This plate closes a vacuum pump's cylinder and carries its two reed valves. Datum: the cylinder's axis and the plate's underside.

- Below: a sleeve, bore 50 mm, outside 57.9 mm, standing 1.1 mm above the deck and sealed by a 51 × 1.5 mm O-ring. The piston rises to 0.33 mm from the underside, and dead volume must be least.
- Above: a head with inlet (−y) and outlet (+y) chambers. Its moulded seal, 1.6 wide and 2 mm high, runs round a 73 mm square with 23 mm corners, with a bar along y = 0.
- Four M5 screws on a 68 mm square. The deck is 83 mm square.
- A 3 mm pin at (19.5, 37.5) stands 2 mm above the deck and must prevent wrong fitting.
- Reeds: 9 mm wide, 0.1 mm thick, M3 screw 19 mm from the port's centre. The inlet stop is 2.4 mm thick, with a screw 8 mm long; the exhaust stop is 1 mm, with a screw 5 mm long. Thread locker seals both screws, as their holes go right through.
- 40,000 a year.

A380 die casting brings the seal grooves with it; faces, valve seats and the groove for the sleeve's rim are then milled. Upright walls would drag in the die, so the seal grooves have 3° of draft, which widens their mouths by 0.16 mm above and 0.12 mm below. The plate is 82 mm square and 5.5 mm thick.

The underside must stay flat for the piston. The inlet reed and its stop therefore lie in a pocket 2.6 mm deep, which holds their 2.5 mm. The exhaust reed sits in a 1.3 mm pocket on top, which shortens its port to 4.2 mm of dead volume. Both ports are 6 mm. The pockets are 9.2 mm wide at the reed's root, so they aim it at the port, and widen round the tip to let air past.

The inlet screw would find only 2.9 mm of metal, so a 2.5 mm boss on top carries its thread on.

The sleeve's rim enters a groove 1 mm deep. Behind it the O-ring groove is 1.15 mm deep and squeezes the ring by 23%. Where the head seal's bar crosses above, 1.85 mm of metal remains.

A single blind hole for the pin lets the plate seat one way only. It leaves 1.5 mm under the edge of the head seal's groove, the thinnest place.

The model, in FreeCAD:

```python
"""Valve plate."""

import FreeCAD as App
import Part
from FreeCAD import Vector
from math import radians, tan

BORE = 50
CORE_DRAFT = 3
CLEAR = {3: 3.2, 4: 4.5, 5: 5.5, 6: 6.6}
DECK_CORNER = 7
SCREW_PITCH = 68
KEY_X = 19.5
KEY_Y = 37.5
KEY_HOLE = (3.5, 2.5)
SLEEVE_D = 58
SLEEVE_PLAY = 0.1
RIM_DEPTH = 1
PLATE_W, PLATE_T = 82, 5.5
REED_ROOT = -9
REED_Y = 12
REED_L = 19
ROOT_L = 8
VALVE_D = 6
INLET_POCKET, EXHAUST_POCKET, POCKET_W, POCKET_R, POCKET_FLARE, SCREW_BOSS_R, SCREW_BOSS_H = 2.6, 1.3, 9.2, 6, 5, 4, 2.5
SLEEVE_RING, RING_STRETCH, RING_GROOVE_W, RING_GROOVE_DEPTH = (51, 1.5), 0.5, 2.1, 1.15
SEAL_SPAN = 73
SEAL_CORNER = 23
SEAL_GROOVE_W = 2.6
SEAL_GROOVE_DEPTH = 1.5
CORNERS = [(x * SCREW_PITCH / 2, y * SCREW_PITCH / 2) for x, y in ((-1, -1), (1, -1), (1, 1), (-1, 1))]
UP = Vector(0, 0, 1)


def rounded_square(width, radius, z):
    """A centred square wire with round corners."""
    c = width / 2 - radius
    arcs = [
        Part.makeCircle(radius, Vector(x, y, z), UP, 90 * i, 90 * (i + 1))
        for i, (x, y) in enumerate(((c, c), (-c, c), (-c, -c), (c, -c)))
    ]
    edges = []
    for arc, following in zip(arcs, arcs[1:] + arcs[:1]):
        edges += [arc, Part.makeLine(arc.Vertexes[-1].Point, following.Vertexes[0].Point)]
    return Part.Wire(edges)


def ring(inner, outer, low, high):
    at = Vector(0, 0, low)
    return Part.makeCylinder(outer, high - low, at).cut(Part.makeCylinder(inner, high - low, at))


def hole(x, y, d):
    """A hole right through the plate and its boss."""
    return Part.makeCylinder(d / 2, 3 * PLATE_T, Vector(x, y, -PLATE_T))


def seal_groove(width):
    """A loop with a bar across it, between inlet and outlet; it widens upward from its floor, to leave the die."""
    z = PLATE_T - SEAL_GROOVE_DEPTH
    top = z + PLATE_T
    wide = width + 2 * PLATE_T * tan(radians(CORE_DRAFT))
    outer, inner = [
        Part.makeLoft([
            rounded_square(SEAL_SPAN + side * width, SEAL_CORNER + side * width / 2, z),
            rounded_square(SEAL_SPAN + side * wide, SEAL_CORNER + side * wide / 2, top),
        ], True, True)
        for side in (1, -1)
    ]
    section = Part.makePolygon([
        Vector(-SEAL_SPAN / 2, -width / 2, z),
        Vector(-SEAL_SPAN / 2, width / 2, z),
        Vector(-SEAL_SPAN / 2, wide / 2, top),
        Vector(-SEAL_SPAN / 2, -wide / 2, top),
        Vector(-SEAL_SPAN / 2, -width / 2, z),
    ])
    bar = Part.Face(section).extrude(Vector(SEAL_SPAN, 0, 0))
    return outer.cut(inner).fuse(bar).removeSplitter()


def reed_pocket():
    """Its sides hold the reed's root in line with the port; it widens to let the air round the tip."""
    half = POCKET_W / 2
    tip = Part.makeCircle(POCKET_R, Vector(REED_L, 0, 0), UP, -90 - POCKET_FLARE, 90 + POCKET_FLARE)
    tail = Part.makeCircle(half, Vector(-ROOT_L / 2, 0, 0), UP, 90, 270)
    left = Vector(ROOT_L / 2, half, 0)
    right = Vector(ROOT_L / 2, -half, 0)
    return Part.Face(Part.Wire([
        tip,
        Part.makeLine(tip.Vertexes[-1].Point, left),
        Part.makeLine(left, tail.Vertexes[0].Point),
        tail,
        Part.makeLine(tail.Vertexes[-1].Point, right),
        Part.makeLine(right, tip.Vertexes[0].Point),
    ]))


def valve_plate_casting():
    """The sleeve's rim enters the groove below, and the inlet valve lies sunk, so that the piston faces a flat roof."""
    inset = PLATE_T * tan(radians(2))
    plate = Part.makeLoft([
        rounded_square(PLATE_W, DECK_CORNER, 0),
        rounded_square(PLATE_W - 2 * inset, DECK_CORNER - inset, PLATE_T),
    ], True, True)
    boss = Part.makeCone(  # carries the inlet screw's thread on
        SCREW_BOSS_R,
        SCREW_BOSS_R - SCREW_BOSS_H * tan(radians(CORE_DRAFT)),
        SCREW_BOSS_H,
        Vector(REED_ROOT, -REED_Y, PLATE_T),
    )
    plate = plate.fuse(boss)
    plate = plate.cut(seal_groove(SEAL_GROOVE_W))
    pocket = reed_pocket().translated(Vector(REED_ROOT, -REED_Y, INLET_POCKET))
    plate = plate.cut(pocket.extrude(UP * -PLATE_T))
    plate = plate.cut(ring((BORE - SLEEVE_PLAY) / 2, SLEEVE_D / 2, -1, RIM_DEPTH))
    inner = (SLEEVE_RING[0] + RING_STRETCH) / 2
    outer = inner + RING_GROOVE_W
    depth = RIM_DEPTH + RING_GROOVE_DEPTH
    lean = depth * tan(radians(CORE_DRAFT))  # the O-ring's groove widens downward, to leave the die
    return plate.cut(Part.makeCone(outer + lean, outer, depth).cut(Part.makeCone(inner - lean, inner, depth)))


plate = valve_plate_casting()
pocket = reed_pocket().translated(Vector(REED_ROOT, REED_Y, PLATE_T))
plate = plate.cut(pocket.extrude(UP * -EXHAUST_POCKET))
for x, y in CORNERS:
    plate = plate.cut(hole(x, y, CLEAR[5]))
for x, d in ((REED_ROOT, 3), (REED_ROOT + REED_L, VALVE_D)):
    for y in (-REED_Y, REED_Y):
        plate = plate.cut(hole(x, y, d))
plate = plate.cut(Part.makeCylinder(KEY_HOLE[0] / 2, KEY_HOLE[1], Vector(KEY_X, KEY_Y, 0)))

result = plate.removeSplitter()
Part.show(result)
```
